- Carries the push of a hand screw to a nylon liner, which then grips a stool's column and holds a sliding collar in place. Datum: the column's axis.
- Inside it: a boss on the liner, 11.5 mm square, with a cylindrical face of 14.7 mm radius.
- Around it: a window 12 mm square with 2 mm corner radii, in a steel sleeve that spans radii 14 to 16 mm.
- Outside it: the flat face of an M8 nut, 18.5 mm from the axis. The screw comes through the nut and has a flat end about 6.4 mm across.
- Push: 1,875 N when the screw is tightened to 3 N·m. Keep the nylon under 20 MPa.
- It must neither turn with the screw nor drop out when the screw is backed off.
- 20,000 a year, hidden, in damp air.

A bare screw end would press the nylon at 1,875 / 32 = 58 MPa. A plate as large as the window allows brings that down: 11.5 mm square with 2 mm corners is 129 mm², or about 15 MPa. The square shape also stops it turning, with 0.25 mm of clearance a side.

The inner face is curved to 14.7 mm, so it lies flat on the liner's boss. At 3 mm thick the plate reaches a radius of 17.7 mm, 0.8 mm short of the nut. It can back off by that much and still sit in the window, so it needs no fastening.

I use C45 steel, because the screw's end turns on it under full load. It is blanked and curved in a press, tumbled to take off the burrs and zinc plated.

The model, in CadQuery:

```python
"""Friction plate."""

import cadquery as cq

LOWER_D = 32
LINER_LIP = 29.4
SHOE_W = 11.5
SHOE_T = 3
WINDOW_R = 2
SHOE_R = LINER_LIP / 2  # it bears on a boss that keys the liner in the window


def window(width):
    """A square with round corners, pushed out from the column's axis along x."""
    return (
        cq.Workplane("YZ")
        .rect(width, width)
        .extrude(LOWER_D)
        .edges("|X")
        .fillet(WINDOW_R)
    )


plate = (
    cq.Workplane("XY")
    .workplane(offset=-SHOE_W)
    .circle(SHOE_R + SHOE_T)
    .circle(SHOE_R)
    .extrude(2 * SHOE_W)
    .rotate((0, 0, 0), (0, 0, 1), 180)
    .intersect(window(SHOE_W))
)

result = plate
```
